- Datum: the yaw axis of a drone's camera gimbal; y rearward, z up from the ground.
- Job: hang a 17 g gimbal from four soft dampers and carry its driver board.
- Dampers: necks 4.2 mm across and 1.2 long, from z 52.4 to 53.6, at (±8, -13) and (±12.6, 4.4).
- Yaw motor: 12 mm case from z 47.2 to 52, with a flat 5.5 mm behind the axis; two M1.6 threads in its top at x ±3.8. Flat leads come up through its 3 mm bore. Peak torque 2 mN m.
- The turning link below has its top at z 45.2. A lug on it, 1.6 wide, 6.4 to 7.7 mm from the axis and directly behind it, rises to z 46.6. It must be stopped at ±34°.
- The body's floor below, z 46.5 to 47.7, has an opening 19.9 mm across round the axis. Two round screw bosses of the body, 6.1 mm across at the dampers' upper necks, rise to z 56.5 at (±18.3, 0).
- Board: underside at z 55.6, screw holes at (±9, -6.5).
- 50,000 a year.

The plate joins three neighbours at three heights, so one moulding with a deep cup replaces a stack of brackets. PC-ABS keeps it stiff and tough at thin walls.

The sheet is 1.2 mm thick, to match the dampers' necks, with rounded ears round the four holes.

The cup is 14.6 mm across and hangs down to z 45.5 through the body's opening, with at least 2.6 mm to spare all round. The dampers' movement has less room than that: the sheet's rear ears pass the body's screw bosses at 0.75 mm, and a harder sideways knock brings them together. Its bore is 12.1 mm with a flat that keys the motor. The floor is 1.2 mm thick and sunk 0.4 mm below the sheet's top. It has two screw holes and a 3.4 mm hole for the leads.

A notch in the cup's rim, 1.4 mm deep, gives the lug its way; its ends are the stops at ±34°.

Two 3 mm posts take the board's screws and two slimmer ones support it behind. Everything pulls along the axis, so the mould needs no side cores.

The model, in CadQuery:

```python
"""Gimbal plate. About the yaw axis."""

import math
import cadquery as cq

DRAFT = 1
LEAST_DRAFT = 0.55
SKIN = 1.2
PLAY = 0.1
SMALL_PILOT = 1.1
SMALL_BOSS_D = 3
M16_HOLE = 1.8
YAW_Y = -63
GM_D = 12
GM_LENGTH = 4.8
GM_FLAT = 5.5
GM_SCREWS = [(3.8, 0), (-3.8, 0)]
GM_GAP = 0.3
GM_LIP = 1.7
GM_RING = 14.6
LEAD_HOLE = 3.4
GM_BACK = GM_LIP + GM_LENGTH
YAW_RANGE = (-34, 34)
LUG_W = 1.6
LUG_H = 1.4
YAW_LUG = 90
YAW_ARM_Z = 42.7
YAW_ARM_T = 2.5
YAW_FACE = YAW_ARM_Z + YAW_ARM_T + GM_GAP
PLATE_Z, PLATE_T = 52.4, SKIN
DAMPERS = [(8, -76), (12.6, -58.6)]
DAMPER_NECK = 4.2
DAMPER_EAR = 3.1
GIMBAL_BOARD_Z = 55.6
GIMBAL_SCREWS = [(9, -69.5)]


def tan(degrees):
    return math.tan(math.radians(degrees))


def polar(radius, degrees):
    return radius * math.cos(math.radians(degrees)), radius * math.sin(math.radians(degrees))


def flipped(corners):
    return [(-c[0], *c[1:]) for c in reversed(corners)]


def both(half):
    """A whole outline from its half on the +x side."""
    return half + flipped([c for c in half if c[0]])


def pairs(spots):
    return [(side * x, y) for x, y in spots for side in (1, -1)]


def post(x, y, d, z0, z1, draft):
    """A round pin of diameter d at z0, narrowing toward z1."""
    height = abs(z1 - z0)
    return cq.Workplane(obj=cq.Solid.makeCone(
        d / 2, d / 2 - height * tan(draft), height, cq.Vector(x, y, z0), cq.Vector(0, 0, z1 - z0)
    ))


def motor_cup(face):
    """The keyed cup, open at face, to whose floor a gimbal motor is screwed."""
    floor, mouth = face + GM_BACK, face - 0.2
    flat = GM_FLAT + PLAY / 2
    key = (
        cq.Workplane("YZ")
        .polyline([(-GM_D, floor), (flat, floor), (flat + (floor - mouth) * tan(LEAST_DRAFT), mouth), (-GM_D, mouth)])
        .close()
        .extrude(GM_D, both=True)
    )
    return post(0, 0, GM_D + PLAY, floor, mouth, -LEAST_DRAFT).intersect(key)


def stop_notch(angle, swing, z0, z1):
    """The way of the lug at that angle; its ends are the stops."""
    def side(r, end):
        x, y = polar(r, angle + swing[end])
        dx, dy = polar((end - 0.5) * LUG_W, angle + swing[end] + 90)
        return x + dx, y + dy

    return (
        cq.Workplane("XY", origin=(0, 0, z0))
        .polyline([side(4, 0), side(12, 0), polar(16, angle + sum(swing) / 2), side(12, 1), side(4, 1)])
        .close()
        .extrude(z1 - z0)
    )


(x0, y0), (x1, y1) = [(x, y - YAW_Y) for x, y in DAMPERS]
bosses = [(x, y - YAW_Y) for x, y in pairs(GIMBAL_SCREWS)]
corners = both([
    (x0 + DAMPER_EAR, y0 - DAMPER_EAR, 3),
    (x0 + 3.4, y1 - 3.6, 1.5),
    (x1 + DAMPER_EAR, y1 - DAMPER_EAR, 2.8),
    (x1 + DAMPER_EAR, y1 + DAMPER_EAR, 3),
    (6, 8.6, 4),
])

plate = (
    cq.Workplane("XY", origin=(0, 0, PLATE_Z))
    .polyline([(x, y) for x, y, _ in corners])
    .close()
    .extrude(PLATE_T)
)
for x, y, radius in corners:
    plate = plate.edges(cq.selectors.NearestToPointSelector((x, y, PLATE_Z + PLATE_T / 2))).fillet(radius)

plate = plate.union(post(0, 0, GM_RING, YAW_FACE, PLATE_Z + 0.5, -DRAFT))
for x, y in bosses:
    plate = plate.union(post(x, y, SMALL_BOSS_D, GIMBAL_BOARD_Z, PLATE_Z + 0.5, -DRAFT))
    plate = plate.union(post(x, y, SMALL_BOSS_D, PLATE_Z - 1.6, PLATE_Z + 0.5, -DRAFT))
for x in (5.5, -5.5):
    plate = plate.union(post(x, 6.4, 1.6, GIMBAL_BOARD_Z, PLATE_Z + 0.5, -DRAFT))

floor = YAW_FACE + GM_BACK
plate = (
    plate.cut(motor_cup(YAW_FACE))
    .cut(cq.Workplane("XY", origin=(0, 0, floor - 1)).circle(LEAD_HOLE / 2).extrude(4))
    .cut(cq.Workplane("XY", origin=(0, 0, floor - 1)).pushPoints(GM_SCREWS).circle(M16_HOLE / 2).extrude(4))
    .cut(cq.Workplane("XY", origin=(0, 0, floor + SKIN)).circle(GM_D / 2).extrude(GIMBAL_BOARD_Z - floor - SKIN))
    .cut(stop_notch(YAW_LUG, YAW_RANGE, YAW_FACE - 1, YAW_FACE + LUG_H))
)
for x, y in bosses:
    plate = plate.cut(post(x, y, SMALL_PILOT - 0.04, GIMBAL_BOARD_Z - 3.7, GIMBAL_BOARD_Z + 1, -LEAST_DRAFT))
plate = plate.cut(
    cq.Workplane("XY", origin=(0, 0, PLATE_Z - 1))
    .pushPoints([(x, y - YAW_Y) for x, y in pairs(DAMPERS)])
    .circle(DAMPER_NECK / 2)
    .extrude(PLATE_T + 2)
)

result = plate
```
